Each arm of a tape antenna needs a mount that insulates its root from the satellite's frame and gives both tapes a round body to be wound on, with no bend tighter than 5 mm. From the centre of the 1.6 mm circuit board that it hangs under, which lies on the frame (x outwards, y to the rear), the board offers an M2 screw thread behind it at (14, -4.8), a 2.2 mm hole at (21.5, -4.8) and a 3.5 mm post at (30, -4.6), whose head begins 8.2 mm below; another post of 3.5 mm stands at (20, 3.5). The tape is 6 mm wide with a cross curve of 10 mm radius, hollow to the rear; its crown lies at y -8.2 and 3.7 mm below the board, and two M2 screws hold it at x 19 and 24. The winding must stay within 11 mm of the mid-plane, the line on the tapes pulls with 2 N, and 24 mounts are needed a year.

A curved seat, a round former and holes in two directions in one small insulating part call for printing. PA12 from the powder bed needs no mould for 24 a year.

The front is convex with the tape's own 10 mm radius, so the clamp screws don't flatten the tape. Behind it, two 3 mm holes, 4 mm deep, take melted-in M2 inserts.

The outer end is a half-round former of 6 mm radius about (29, -1.7), gentler than the 5 mm limit and within 7.7 mm of the mid-plane. The post passes through it in a 3.8 mm hole, which holds the end against the winding. A single M2 screw in a deep counterbore fixes the root, and a 1.9 mm peg in the board stops it turning. The peg is 1.4 mm long, so it doesn't reach the frame.

The body is 6.9 mm high, and the former's underside rises to the rear.

The model, in FreeCAD:

```python
"""Tape carrier. x counts from the board's centre, but y and z from the crown of the tape's curve, with z up. Its front has the tape's curve, its top lies against the board, and the outer post passes through its former."""

import math

import FreeCAD as App
import Part
from FreeCAD import Vector

BOARD_T = 1.6
M2_CLEAR = 2.2
M2_BORE = 4.4
SECTION = 100
HALF = SECTION / 2
DIPOLE_Z = -HALF - BOARD_T
TAPE_R = 10
TAPE_Y = -8.2
TAPE_Z = -55.3
TAPE_SCREWS = (19, 24)
CARRIER_X, CARRIER_BACK, CARRIER_H = (11, 26.5), -1.8, 6.9
FORMER_R, FORMER_AT, FORMER_SLOPE_Y, FORMER_LOW, FORMER_HOLE = 6, (29, -1.7), -3.5, 4.7, 3.8
CARRIER_SCREW, CARRIER_SEAT, CARRIER_PEG, PEG_D, PEG_L = (14, -4.8), 2.4, (21.5, -4.8), 1.9, 1.4
POSTS = [(s * x, s * y) for s in (1, -1) for x, y in ((30, -4.6), (20, 3.5))]  # x, y

top, back, axis = DIPOLE_Z - TAPE_Z, CARRIER_BACK - TAPE_Y, FORMER_AT[1] - TAPE_Y
bottom = top - CARRIER_H

# Former: a half round with a straight part up to the carrier
x0, x1 = CARRIER_X[1], FORMER_AT[0]
y0, y1 = axis - FORMER_R, axis + FORMER_R
a, b = Vector(x0, y0, bottom), Vector(x1, y0, bottom)
c, d = Vector(x1, y1, bottom), Vector(x0, y1, bottom)
outline = Part.Wire([
    Part.LineSegment(a, b).toShape(),
    Part.Arc(b, Vector(x1 + FORMER_R, axis, bottom), c).toShape(),
    Part.LineSegment(c, d).toShape(),
    Part.LineSegment(d, a).toShape(),
])
former = Part.Face(outline).extrude(Vector(0, 0, CARRIER_H))
former = former.cut(Part.makeCylinder(FORMER_HOLE / 2, CARRIER_H + 2, Vector(POSTS[0][0], POSTS[0][1] - TAPE_Y, bottom - 1)))

# Slope under the former
slope = Part.makePolygon([
    Vector(0, FORMER_SLOPE_Y - TAPE_Y, bottom),
    Vector(0, y1, bottom),
    Vector(0, y1, top - FORMER_LOW),
    Vector(0, FORMER_SLOPE_Y - TAPE_Y, bottom),
])
former = former.cut(Part.Face(slope).extrude(Vector(FORMER_AT[0] + FORMER_R + 1, 0, 0)))

# Body, with the tape's curve in front
x = CARRIER_X[0]
a = Vector(x, TAPE_R - math.sqrt(TAPE_R**2 - bottom**2), bottom)
b = Vector(x, TAPE_R - math.sqrt(TAPE_R**2 - top**2), top)
c, d = Vector(x, back, top), Vector(x, back, bottom)
section = Part.Wire([
    Part.Arc(a, Vector(x, 0, 0), b).toShape(),
    Part.LineSegment(b, c).toShape(),
    Part.LineSegment(c, d).toShape(),
    Part.LineSegment(d, a).toShape(),
])
body = Part.Face(section).extrude(Vector(CARRIER_X[1] - CARRIER_X[0], 0, 0))

peg = Part.makeCylinder(PEG_D / 2, PEG_L, Vector(CARRIER_PEG[0], CARRIER_PEG[1] - TAPE_Y, top))
peg = peg.makeChamfer(0.3, [e for e in peg.Edges if e.CenterOfMass.z > top + PEG_L - 0.01])

carrier = body.fuse(former).fuse(peg).removeSplitter()

screw = Vector(CARRIER_SCREW[0], CARRIER_SCREW[1] - TAPE_Y, bottom)
holes = [
    Part.makeCylinder(M2_CLEAR / 2, CARRIER_H + 1, screw),
    Part.makeCylinder(M2_BORE / 2, CARRIER_H - CARRIER_SEAT, screw),
]
for x in TAPE_SCREWS:
    at = Vector(x, back, 0)
    holes.append(Part.makeCylinder(M2_CLEAR / 2, back + 1, at, Vector(0, -1, 0)))
    holes.append(Part.makeCylinder(1.5, 4, at, Vector(0, -1, 0)))  # for the inserts
for hole in holes:
    carrier = carrier.cut(hole)

result = carrier
Part.show(result)
```
